We need the hinge pin for the outer length of a drone's elevon. It goes in from the inboard end and must come out again when a dealer changes the elevon.

Everything lies on one straight line, measured from 0.9 short of the bottom of a groove at the inboard end. The wing's three lugs are centred at 33, 148 and 302, each 4 wide. Each holds a plastic bush, and the elevon holds another just before it, with centres 4.5 apart. The bushes have a 1.54 bore and are 3 long. The elevon's end wall closes the way at 311.5. The groove is 1.8 wide and runs 12.5 sideways from the line; over the first 4 it is 3 deeper.

The pin turns with the elevon, ±30°. The whole elevon loads it with 6 N at most. It works in rain and dust. Two per aircraft, 500 a year.

The pin is a 1.5 mm wire, 309 mm long, with one end bent into a 12 mm leg. The leg lies in the groove, so the wire turns with the elevon and runs in the wing's bushes. It is also the handle for pulling the wire out. A dab of silicone on the leg keeps the wire from sliding back out of the open groove, and is picked out before the wire is pulled.

The load hardly matters. If one hinge took all 6 N across the 4.5 mm between bushes, the bending moment would be 27 N mm. On a section modulus of 0.33 mm³ that is 82 MPa, far below what hard-drawn spring wire bears.

Straightness matters more, since six bushes share one line. Stainless spring steel 301 stays straight when pushed through and does not rust in the rain.

The wire is straightened, cut and bent once, at a radius of 3 mm. The far end has a 0.2 mm chamfer so that it finds each bush without shaving it. It stops 2.5 mm short of the elevon's end wall.

CAD program (CadQuery, mm):

```python
"""Outer hinge wire."""

import cadquery as cq

WIRE_BEND, WIRE_LEG = 3, 12  # a hinge wire is pulled by its leg
OUTER_HINGE = (1.5, 252, 561, (285, 400, 554), 1)


def hinge_wire(d, leg, tip, *_):
    length = abs(tip - leg)
    path = (
        cq.Workplane("XZ")
        .moveTo(0, length)
        .lineTo(0, WIRE_BEND)
        .tangentArcPoint((WIRE_BEND, 0), relative=False)
        .lineTo(WIRE_LEG, 0)
    )
    return (
        cq.Workplane("XY", origin=(0, 0, length))
        .circle(d / 2)
        .sweep(path)
        .faces(">Z")
        .edges()
        .chamfer(0.2)
    )


result = hinge_wire(*OUTER_HINGE)
```
